- This disc surrounds a pool cleaner's suction mouth. It holds the cleaner to floor or wall and lets water sweep dirt inward.
- Datum: floor z = 0, on the disc's axis; the hose side is +y.
- Bearing: the foot's neck, 90 across, above a sole 108 across with its top at z = 14. The disc goes on over the sole.
- Two lugs of the foot hang down to z = 20, with stop faces at y = 15 from x = 42 to 63 on each side. Swing: about 20° each way.
- A second disc, 2 thick, lies on top and must turn with it. It is open over 114° on the hose side.
- Flow 4.3 m³/h; wanted grip about 25 N, and about half with the second disc removed.
- Cleaned width at least 350; the carton allows 450.
- It must fold into corners and ride over steps, in chlorinated water.
- Thinnest mould blade: 1 mm. 30,000 a year.

Grip is the hard part: a plain soft sheet would seal to the floor and stop the cleaner. Under this 3 mm TPU sheet, 48 runners keep the rim 1.5 up, which leaves about 1,330 mm² for water. Twenty-four 6 mm vents and four of the 12 mm ones, all on the hose side, add 1,130 mm². That gives about 0.3 kPa, or 24 N. The second disc covers the other eight large vents; without it the grip halves.

The hub is bored 91 and stretches 19% over the sole. From there the sheet ramps down to the rim.

Forty fins lean outward to a diameter of 405 and meet walls and steps first. Ten radial cuts, 1 wide, let the rim fold.

Two hollow pegs at radius 57 key the second disc and stop against the lugs. It is injection moulded, with a parting that climbs under the leaning fins.

CAD program (CadQuery, mm):

```python
"""Main disc."""

from math import cos, hypot, radians, sin, tan
import cadquery as cq

DRAFT = 1
LEAD = 0.5
NECK_R = 45
SOLE_TOP = 14
DISC_T = 3
DISC_HOLE_R = NECK_R + 0.5
HUB_R, HUB_Z, RAMP_R = 64, SOLE_TOP + 0.2, 156  # the hub rides on the foot's sole, and the sheet ramps down to the floor
RIM_GAP, RUNNER_H, RUNNER_T = 1.5, 4, 2.4  # the runners' height at the rim and at the long ones' inner end, and their thickness
LONG_RUNNER, SHORT_RUNNER = (90, 178), (149, 169)  # in turn, one under each tongue
STATIONS, NOTCH_R, NOTCH_ROUND = 48, 159, 2  # tongues round the rim
PITCH = 360 / STATIONS
CLOSE_FINS = 16  # on each side of the middle fin; beyond them every second tongue is bare
FINNED_TONGUE, BARE_TONGUE = (182, 18, 7), (173, 13, 5)  # reach, width at the root and at the tip
FIN_FROM, FIN_TIP_R, FIN_TIP_Z, FIN_ROUND = 152, 202.5, 19, 4
FIN_T, FIN_DRAFT, FIN_BACK, FIN_OVERHANG = 3.4, 1.5, 22, 42  # its back rises at FIN_BACK, its outer edge at about 34 degrees; the tip's arc begins at FIN_OVERHANG
CUT_W = 1  # the cuts of both discs are as wide as the thinnest blade of a mould
DISC_CUTS, DISC_CUT_STEP, DISC_CUT_FROM = 10, 3 * PITCH, 104
VENT_D, VENT_RINGS, VENT_ROWS, VENT_STEP = 6, (97, 120, 144), 8, 15
BIG_VENT_D, BIG_VENT_R, BIG_VENTS = 12, 82, 12
MARK_D, MARK_R, MARK_DEPTH = 7, 151, 0.3  # a shallow round mark behind each bare tongue
PEG_D, PEG_BORE, PEG_R, PEG_ANGLE, PEG_TOP = 7, 2.5, 57, 8, 26


def lean(depth, angle=DRAFT):
    return depth * tan(radians(angle))


def polar(r, angle):
    return r * cos(radians(angle)), r * sin(radians(angle))


def pair(x, y):
    return [(x, y), (-x, y)]


def both_sides(half):
    return [*half, *((-x, y) for x, y in reversed(half))]


def turned(body, angles):
    """Copies of a body, turned about Z."""
    return body.newObject([body.val().rotate((0, 0, 0), (0, 0, 1), angle) for angle in angles])


def half_section(points):
    """The section of a round piece, from radii and heights."""
    return cq.Workplane("XZ").polyline(points).close()


def post(d, root, tip):
    """A drafted boss or core pin along Z, d across at its tip."""
    section = half_section([(0, root), (d / 2 + lean(abs(tip - root)), root), (d / 2, tip), (0, tip)])
    return section.revolve(360, (0, 0, 0), (0, 1, 0))


def sheet_z(r):
    """Underside of the main disc."""
    return RIM_GAP + (HUB_Z - RIM_GAP) * min(max((RAMP_R - r) / (RAMP_R - HUB_R), 0), 1)


PEGS = pair(*polar(PEG_R, -PEG_ANGLE))
STATION_STEPS = range(1 - STATIONS // 2, STATIONS // 2 + 1)
FIN_ANGLES = [k * PITCH - 90 for k in STATION_STEPS if abs(k) <= CLOSE_FINS or k % 2 == 0]
BARE_ANGLES = [k * PITCH - 90 for k in STATION_STEPS if abs(k) > CLOSE_FINS and k % 2]


def sheet(thickness, rim):
    """Section of a disc, from its hub down the ramp."""
    under = [(r, sheet_z(r)) for r in (DISC_HOLE_R, HUB_R, rim)]
    return half_section([*under, *((r, z + thickness) for r, z in reversed(under))])


def tongue(reach, root, tip):
    end = reach - tip / 2
    return (
        cq.Workplane("XY", origin=(0, 0, RIM_GAP))
        .moveTo(RAMP_R, -root / 2)
        .lineTo(end, -tip / 2)
        .threePointArc((reach, 0), (end, tip / 2))
        .lineTo(RAMP_R, root / 2)
        .close()
        .extrude(DISC_T)
    )


def fin_blade():
    """One fin along +x: it leans outward over the end of its tongue."""
    high, sunk = FIN_TIP_Z + 2 * FIN_ROUND, RIM_GAP + 1
    top, under = [
        (FIN_TIP_R - FIN_ROUND + x, FIN_TIP_Z + z)
        for x, z in (polar(FIN_ROUND, FIN_BACK + 90), polar(FIN_ROUND, FIN_OVERHANG - 90))
    ]
    blade = (
        cq.Workplane("XZ")
        .moveTo(*under)
        .threePointArc((FIN_TIP_R, FIN_TIP_Z), top)
        .lineTo(FIN_FROM, RIM_GAP + DISC_T)
        .lineTo(FIN_FROM, sunk)
        .lineTo(FINNED_TONGUE[0] - 1, sunk)
        .close()
        .extrude(FIN_T / 2, both=True)
    )
    wedge = both_sides([(FIN_T / 2, 0), (FIN_T / 2 - lean(high, FIN_DRAFT), high)])
    return blade.intersect(cq.Workplane("YZ").polyline(wedge).close().extrude(FIN_TIP_R + 1))


def runner(start, end):
    """One runner along +x, with sloping ends."""
    full = start + RUNNER_H
    low = max(sheet_z(full) - RUNNER_H, 0)
    edge = [(start, sheet_z(start)), (full, low), (RAMP_R, 0), (end - RUNNER_H, 0), (end, RIM_GAP)]
    blade = half_section([*edge, *((r, sheet_z(r) + 1) for r in (end, RAMP_R, start))]).extrude(RUNNER_T, both=True)
    wedge = both_sides([(RUNNER_T / 2, 0), (RUNNER_T / 2 + lean(HUB_Z), HUB_Z)])
    return blade.intersect(cq.Workplane("YZ").polyline(wedge).close().extrude(end))


disc = sheet(DISC_T, RAMP_R).revolve(360, (0, 0, 0), (0, 1, 0))

# wavy rim with its fins
rim = (
    cq.Workplane("XY", origin=(0, 0, RIM_GAP))
    .circle(NOTCH_R)
    .extrude(DISC_T)
    .union(turned(tongue(*FINNED_TONGUE), FIN_ANGLES))
    .union(turned(tongue(*BARE_TONGUE), BARE_ANGLES))
    .edges("|Z")
    .filter(lambda e: abs(hypot(e.Center().x, e.Center().y) - NOTCH_R) < 0.01)
    .fillet(NOTCH_ROUND)
    .cut(cq.Workplane("XY", origin=(0, 0, RIM_GAP)).circle(RAMP_R).extrude(DISC_T))
)
disc = disc.union(rim).union(turned(fin_blade(), FIN_ANGLES))

# runners under the sheet
for first, reach in ((0, LONG_RUNNER), (PITCH, SHORT_RUNNER)):
    disc = disc.union(turned(runner(*reach), [first + 2 * k * PITCH for k in range(STATIONS // 2)]))

ramp = (HUB_Z - RIM_GAP, 0, RAMP_R - HUB_R)
mark = (
    cq.Workplane(cq.Plane(origin=(MARK_R, 0, sheet_z(MARK_R) + DISC_T), xDir=(ramp[2], 0, -ramp[0]), normal=ramp))
    .circle(MARK_D / 2)
    .extrude(MARK_DEPTH, both=True)
)
disc = disc.cut(turned(mark, BARE_ANGLES))

# two hollow pegs key the top disc, and keep its open side toward the hose
peg = post(PEG_D, HUB_Z + 1, PEG_TOP).edges(">Z").chamfer(2 * LEAD)
bore = post(PEG_BORE, HUB_Z, PEG_TOP - DISC_T)
for x, y in PEGS:
    disc = disc.union(peg.translate((x, y, 0))).cut(bore.translate((x, y, 0)))

# vents limit the grip, and the top disc shuts eight of the big ones; cuts at every third notch let the rim fold into corners
for r in VENT_RINGS:
    disc = disc.cut(
        cq.Workplane("XY")
        .polarArray(r, 90 - (VENT_ROWS - 1) * VENT_STEP / 2, VENT_STEP, VENT_ROWS, fill=False)
        .circle(VENT_D / 2)
        .extrude(HUB_Z + DISC_T)
    )
disc = disc.cut(
    cq.Workplane("XY")
    .polarArray(BIG_VENT_R, 180 / BIG_VENTS, 360, BIG_VENTS)
    .circle(BIG_VENT_D / 2)
    .extrude(HUB_Z + DISC_T)
)
cut_to = NOTCH_R + NOTCH_ROUND
first_cut = (1 - DISC_CUTS / 2) * DISC_CUT_STEP - PITCH / 2 - 90
disc = disc.cut(
    cq.Workplane("XY")
    .polarArray((DISC_CUT_FROM + cut_to) / 2, first_cut, DISC_CUT_STEP, DISC_CUTS, fill=False)
    .slot2D(cut_to - DISC_CUT_FROM + CUT_W, CUT_W)
    .extrude(HUB_Z + DISC_T)
)

result = disc
```
